This adjuster ends the piston's stroke in a rotary actuator. Datum: the cap's face against the barrel, outward positive.

- The piston brings a flat screw head, 13 mm across, to +13.3 at the middle setting. Adjustment: at least 2.9 mm each way.
- The cap has a wall from 20 to 25.5 with a 14.3 mm bore, chamfered 0.3 at its inner mouth, and an O-ring for a 14 mm stem at 21.3 to 24. From 28.5 to 43 it is threaded M20 x 1.5. Inside the wall is a room 19 mm across.
- Outside sit a lock nut, 10 mm thick, and a domed nut with 24 mm of depth.
- Push: 1,257 N, plus what the cushion leaves.
- Set with a hand key; it must not lose its seal or come out under 10 bar.
- 1,600 a year.

The stop must seal at every setting and be trapped at both ends of its travel. I turn it from 303 stainless, with stem, ring groove and thread in one chucking, so the stem runs true in its O-ring.

The plain stem is 14 mm across and 16 long. Its shoulder meets the wall's outer side after 3.8 mm inward. Near the tip, a groove 13 mm across holds a snap ring of 1 mm wire, which meets the wall's inner side after 4.0 mm outward. Both exceed the 2.9 asked, and the O-ring stays on plain stem throughout. The groove's edges are broken by 0.2, and the tip tapers to 13, to spare the O-ring at assembly.

At the groove, 1,257 N makes 9.5 MPa.

The screw is 55 long. It passes the lock nut and ends 19 mm into the domed nut at most. An 8 mm hexagon socket turns it; one turn is 1.5 mm.

The part in FreeCAD (millimetres):

```python
"""Stop screw. Its tip is at z = 0 and z points outward; at the middle setting the tip lies at +13.3 from the cap's face."""

import FreeCAD as App
import Part
from FreeCAD import Vector
from math import cos, radians, sin, sqrt, tan

DRILL_POINT = 140
KEY_AF, KEY_DEPTH, KEY_DRILL, KEY_DRILL_DEPTH, KEY_MOUTH = 8, 7, 8.2, 9, 0.7  # hexagon socket
STOP_D = 20
STOP_L = 55
STOP_STEM_D, STOP_STEM_L = 14, 16  # plain, and in the O-ring over the whole travel
STOP_TIP_D, STOP_LEAD_L = 13, 0.9
STOP_RING_WIRE = 1
STOP_RING_Z = 2.4
STOP_GROOVE = dict(root=STOP_STEM_D - STOP_RING_WIRE, z=STOP_RING_Z - 0.55, width=1.1, edge=0.2)  # its broken edges spare the O-ring


def half_section(corners):
    """Half the section of a round piece, about the z axis, from (diameter, z) points."""
    points = [Vector(0, d / 2, z) for d, z in corners]
    return Part.Face(Part.makePolygon(points + points[:1]))


def point_length(d, angle=DRILL_POINT):
    return d / 2 / tan(radians(angle / 2))


def polar(r, angle):
    return r * cos(radians(angle)), r * sin(radians(angle))


edge, near, far = STOP_GROOVE["edge"], STOP_GROOVE["z"], STOP_GROOVE["z"] + STOP_GROOVE["width"]

STOP_OUTSIDE = [
    (0, 0),
    (STOP_TIP_D, 0),
    (STOP_STEM_D, STOP_LEAD_L),
    # O-ring groove
    (STOP_STEM_D, near - edge),
    (STOP_STEM_D - 2 * edge, near),
    (STOP_GROOVE["root"], near),
    (STOP_GROOVE["root"], far),
    (STOP_STEM_D - 2 * edge, far),
    (STOP_STEM_D, far + edge),
    # head, with chamfers of 1 and 1.2
    (STOP_STEM_D, STOP_STEM_L),
    (STOP_D - 2 * 1, STOP_STEM_L),
    (STOP_D, STOP_STEM_L + 1),
    (STOP_D, STOP_L - 1.2),
    (STOP_D - 2 * 1.2, STOP_L),
]

# a chamfered mouth, the drilled hole and the drill's point
KEY_HOLE = [
    (KEY_DRILL + 2 * KEY_MOUTH, STOP_L),
    (KEY_DRILL, STOP_L - KEY_MOUTH),
    (KEY_DRILL, STOP_L - KEY_DRILL_DEPTH),
    (0, STOP_L - KEY_DRILL_DEPTH - point_length(KEY_DRILL)),
]

screw = half_section(STOP_OUTSIDE + KEY_HOLE).revolve(Vector(0, 0, 0), Vector(0, 0, 1), 360)

# Drilled, then broached for an 8 mm key.
corners = [Vector(*polar(KEY_AF / sqrt(3), 60 * k), STOP_L) for k in range(6)]
socket = Part.Face(Part.makePolygon(corners + corners[:1])).extrude(Vector(0, 0, -KEY_DEPTH))

result = screw.cut(socket)
Part.show(result)
```
